- Seals the removable connector plate on the rear of a robot's base against dust and splashing water (IP54).
- Datum: centre of the opening in the base.
- Base: a milled flat face with an opening of 170 × 104 mm, corners R12.
- Plate: flat steel, 204 × 140 mm, corners R6, centred on the opening.
- Eight M5 screws pass through the joint at x = ±32 and ±94, y = ±62.
- The joint is opened whenever a backup battery is changed, and must seal again.
- Touches grease, oil mist and coolant. No pressure, no motion.
- Yearly need: 400.

Oil and coolant point to nitrile. The joint is flat. Its steel plate has a screw every 62 to 64 mm along the long sides, and spans 124 mm on the short ones, so a sheet gasket is enough and needs no groove in the casting. I take 1 mm sheet, which the screws squeeze to about 0.8 mm.

The outline follows the plate, 204 × 140 mm with R6 corners, so the gasket can be lined up by eye. The opening is 172 × 106 mm, 1 mm back from the casting's edge all round, so a slightly shifted gasket doesn't hang into the hole.

That leaves a band 16 to 17 mm wide. The 5.5 mm screw holes keep at least 5 mm of rubber on either side, so the seal runs on past each screw. One stroke of a steel-rule die cuts outline, opening and holes together.

The part in CadQuery (millimetres):

```python
"""Connector gasket."""

import cadquery as cq

GASKET = 1
HATCH_W = 170
HATCH_H = 104
PANEL_W = 204
PANEL_H = 140
PANEL_SCREWS = [(y, z) for y in (-94, -32, 32, 94) for z in (-62, 62)]
CLEAR = {3: 3.4, 4: 4.5, 5: 5.5, 6: 6.6, 8: 9, 10: 11, 12: 13.5}


def rounded_plate(width, height, radius):
    return (
        cq.Workplane("XY")
        .rect(width, height)
        .extrude(GASKET)
        .edges("|Z")
        .fillet(radius)
    )


def connector_gasket():
    return (
        rounded_plate(PANEL_W, PANEL_H, 6)
        .cut(rounded_plate(HATCH_W + 2, HATCH_H + 2, 12))
        .faces(">Z")
        .workplane(origin=(0, 0, GASKET))
        .pushPoints(PANEL_SCREWS)
        .hole(CLEAR[5])
    )


result = connector_gasket()
```
